One front plate for every camera on a robot; 160 are needed a year.
- Datum: lens axis at the plate's back face.
- It closes nylon hoods whose flat front is 132 mm wide and 60 mm high. The bottom edge is 80 mm wide, the top edge 104 mm, with slanted corners between.
- Hoods: pilot holes for 4.2 mm screws at ±26 across, ±21 up, 16 mm deep. The mouth behind the plate is 112 × 28 mm and 18 mm deep.
- Camera: M20 × 1.5 barrel, 32 mm long; flange 34 mm across and 7 mm high; 2 W. It must be turned until the picture is upright, then locked with a 5 mm ring nut from behind.
- Two lamps at ±46 across, 4 up: M12 × 1 barrels, 20 mm long; flanges 22 mm across and 6 mm high; 1 W each.
- Glass must not be the first thing to hit a wall. Outdoors, −20 to 50 °C.

Three small heat sources and the risk of knocks call for metal. 6061-T6 carries the 4 W away from the nylon hood, mills easily and anodises against weather.

The plate is 24 mm thick and follows the hood's outline. The camera sits in a recess 44 mm across and 8 mm deep, in a boss that stands 2 mm proud. Its 7 mm flange therefore ends 1 mm below the rim. The lamps sit flush in recesses 28 mm across and 6 mm deep.

Under all three recesses 18 mm of metal remain. The camera's 32 mm barrel comes out 14 mm behind, enough for its nut and still inside the 18 mm mouth. Its hole is a plain 20.5 mm, so that the camera can be turned upright before it is locked. The lamps have no picture to align and screw into the plate. Four 4.5 mm holes pass the hood screws, outside the boss.

CAD program (FreeCAD, mm):

```python
"""Bezel."""

import FreeCAD as App
import Part
from FreeCAD import Vector
from math import sin, tan

SIDES = (-1, 1)  # right, left
CLEAR = {3: 3.4, 4: 4.5, 5: 5.5, 6: 6.6, 8: 9, 10: 11}
LEAD = 0.5  # lead-in of bores and shaft ends


def four(x, y):
    return [(i * x, j * y) for i in SIDES for j in SIDES]


def pair(x, y=0):
    return [(-x, y), (x, y)]


BEZEL_T, BEZEL_BOLTS, LAMPS = 24, four(26, 21), pair(46, 4)


def outline(*corners):
    """A face through rounded corners (x, y, radius)."""
    points, runs = [Vector(x, y, 0) for x, y, r in corners], []
    for k, (corner, p) in enumerate(zip(corners, points)):
        a = (points[k - 1] - p).normalize()
        b = (points[(k + 1) % len(points)] - p).normalize()
        half, r = a.getAngle(b) / 2, corner[2]
        middle = (a + b).normalize()
        runs.append([p + a * (r / tan(half)), p + middle * (r / sin(half) - r), p + b * (r / tan(half))])
    edges = []
    for run, following in zip(runs, runs[1:] + runs[:1]):
        edges.append(Part.Arc(*run).toShape())
        edges.append(Part.LineSegment(run[-1], following[0]).toShape())
    return Part.Face(Part.Wire(edges))


def about_y(*half):
    return outline(*half, *[(-x, y, r) for x, y, r in reversed(half)])


def holes(points, z, d, depth):
    return [Part.makeCylinder(d / 2, depth, Vector(x, y, z - depth)) for x, y in points]


def seats(points, z, d, depth):
    """Holes that something fits, with a lead-in."""
    tools = []
    for x, y in points:
        bore = Part.makeCylinder(d / 2, depth - LEAD, Vector(x, y, z - depth))
        lead_in = Part.makeCone(d / 2, d / 2 + LEAD, LEAD, Vector(x, y, z - LEAD))
        tools.append(bore.fuse(lead_in))
    return tools


def pierce(points, d, t):
    return holes(points, t, d, t)


def bezel_face():
    return about_y((40, -30, 8), (66, -14, 8), (66, 22, 5), (52, 30, 8))


bezel = bezel_face().extrude(Vector(0, 0, BEZEL_T))
bezel = bezel.fuse(Part.makeCylinder(52 / 2, 2, Vector(0, 0, BEZEL_T))).removeSplitter()

cuts = seats([(0, 0)], BEZEL_T + 2, 44, 8)
cuts += seats(LAMPS, BEZEL_T, 28, 6)
cuts += pierce([(0, 0)], 20.5, BEZEL_T)  # the camera is turned upright, then locked by its nut
cuts += pierce(LAMPS, 12, BEZEL_T)
cuts += pierce(BEZEL_BOLTS, CLEAR[4], BEZEL_T)
for tool in cuts:
    bezel = bezel.cut(tool)

result = bezel.removeSplitter()
Part.show(result)
```
